We have a tubular steel bumper round each end of a robot. Strong screws hold its tube, and they take the bumps. Its top edge still needs tying to the body, so that it can't tip outward. That is the job of this tab, four to a bumper and 80 a year.

The tab is welded to the top of the bumper's tube, which is 40 mm wide and has its edges rounded to 4.5 mm. The tab's face toward the body lies 2 mm in from the tube's, so its foot stands partly over that rounding, with a gap of up to 0.8 mm under it. Measured from that top face, the screw into the body is 12 mm up. Half of the tabs get an M4 screw with a 12 mm washer, the others an M5 with a 10 mm washer. A 20 × 20 mm shim, about 3 mm thick, fills the gap between tab and body. The welded bumper may stray by 2.5 mm either way along the body. It is used indoors on building sites.

At 80 a year, one shape for all eight places is worth having. It is a flat piece of S235, the same kind of steel as the tube it is welded to, cut by laser with no bends.

The tab is 30 mm wide and 22 mm high. The larger washer reaches from 6 to 18 mm above the tube, so it clears the weld at the foot and stays 4 mm inside the top edge. That weld runs along the outer face only, where the last 1.5 mm of the foot rests on the flat of the tube. The shim reaches down to 2 mm above the tube, and a bead on the body's side would be in its way. The thickness is 4 mm. The two free corners are rounded to 3 mm, since people brush past them.

The hole is a slot 5.5 mm high and 10.5 mm long. Its height passes an M5, and also the M4 under its wide washer. Its length gives an M5 the 2.5 mm either way that the bumper may stray. Play across the gap is left to the shim.

The part in build123d (millimetres):

```python
"""Bumper tab. Stands on the bumper; z looks out of the body."""

import math
from build123d import *

HOOD_SCREW_ZS = (552, 732)
TAB_W = 30
TAB_H = 22
TAB_T = 4
BUMPER_H = 50
BUMPER_Z = 515
BUMPER_SLIDE = 2.5
X, Y, Z = Vector(1, 0, 0), Vector(0, 1, 0), Vector(0, 0, 1)
CLEAR = {3: 3.4, 4: 4.5, 5: 5.5, 6: 6.6, 8: 9, 10: 11}
CUT = Mode.SUBTRACT


def outline(points):
    """A face through corners (x, y) or (x, y, radius)."""
    corners = [Vector(p[0], p[1]) for p in points]
    stops = []
    for k, (c, p) in enumerate(zip(corners, points)):
        if len(p) < 3 or not p[2]:
            stops.append([c])
            continue
        a, b = (corners[k - 1] - c).normalized(), (corners[(k + 1) % len(corners)] - c).normalized()
        half = math.radians(a.get_angle(b)) / 2
        stops.append([c + a * (p[2] / math.tan(half)), c + (a + b).normalized() * (p[2] / math.sin(half) - p[2]), c + b * (p[2] / math.tan(half))])
    edges = []
    for here, there in zip(stops, stops[1:] + stops[:1]):
        if len(here) == 3:
            edges.append(Edge.make_three_point_arc(*here))
        if (there[0] - here[-1]).length > 1e-6:
            edges.append(Edge.make_line(here[-1], there[0]))
    return Face(Wire(edges))


def oblong(w, h, r=0, at=(0, 0)):
    return outline([(at[0] + i * w / 2, at[1] + j * h / 2, r) for i, j in ((-1, -1), (1, -1), (1, 1), (-1, 1))])


def slot(long, wide, at=(0, 0), angle=0):
    return Pos(*at) * Rot(0, 0, angle) * oblong(long, wide, wide / 2)


def push(sketch, axis, start, end, mode=Mode.ADD):
    """Extrudes a sketch along X (drawn in y, z), Y (drawn in x, z) or Z (drawn in x, y)."""
    plane = Plane.YZ if axis == X else Plane.XZ if axis == Y else Plane.XY
    extrude(Pos(axis * start) * (plane * sketch), amount=end - start, dir=axis, mode=mode)


with BuildPart() as tab:
    push(outline([(-TAB_W / 2, 0), (TAB_W / 2, 0), (TAB_W / 2, TAB_H, 3), (-TAB_W / 2, TAB_H, 3)]), Z, 0, TAB_T)
    push(slot(CLEAR[5] + 2 * BUMPER_SLIDE, CLEAR[5], (0, HOOD_SCREW_ZS[0] - BUMPER_Z - BUMPER_H / 2)), Z, 0, TAB_T, CUT)

result = tab.part
```
